- Sends oil to one end or the other of a grinder's table cylinder. The table must slow down before it turns back.
- Runs in a honed iron bore of 16 mm, closed 74 mm to each side of its middle. The spool travels 5 mm each way from there, and the closed ends stop it.
- Ports, from the bore's middle: supply, 8 mm wide, at 0; cylinder, 6 mm, at ±16 mm; outflow, 8 mm, at ±32 mm; pilot oil, 5 mm, at ±60 mm.
- In the middle position supply and outflow must be shut.
- Hydraulic oil at 20 bar, 8.2 l/min. Pilot oil of the same pressure throws the spool.
- 200 a year.

Stops at 74 mm and a throw of 5 mm make it 2 x (74 - 5) = 138 mm long. It is turned from 42CrMo4 and ground to 15.98 mm; the 0.02 mm of play is the seal.

The middle land is 9 mm wide and covers the 8 mm supply port by 0.5 mm each side. The outer lands reach their full diameter 27.5 mm from the middle, again 0.5 mm before the outflow ports. A full throw opens either by 4.5 mm.

The inner edge of each outer land is a cone, 2 mm long and 0.5 mm deep. As the spool shifts, it closes the outflow gradually, and that brakes the table.

The waists are 10 mm, which leaves 122 mm² for the oil: 137 cm³/s gives 1.1 m/s.

Stems of 8 mm at both ends meet the stops and keep the pilot ports open. Pilot oil pushes with up to 201 mm² x 2 N/mm² = 402 N.

CAD program (CadQuery, mm):

```python
"""Reversing spool. Three lands; the cones on the outer ones brake the table before it turns back."""

import cadquery as cq

LAP = 0.02  # play of ground valve spools in honed bores
SPOOL_D = 16
SPOOL_HALF = 69
SPOOL_PITCH = 16


def spun(corners):
    """A section of (diameter, z) turned about z."""
    return (
        cq.Workplane("XZ")
        .polyline([(d / 2, z) for d, z in corners])
        .close()
        .revolve(360, (0, 0), (0, 1))
    )


d, edge = SPOOL_D - LAP, 2 * SPOOL_PITCH - 4.5
half = [(d, 4.5), (10, 4.5), (10, edge - 2), (d - 1, edge - 2), (d, edge), (d, 50), (8, 50), (8, SPOOL_HALF - 0.5), (7, SPOOL_HALF), (0, SPOOL_HALF)]
spool = spun(half + [(d, -z) for d, z in reversed(half)])

result = spool
```
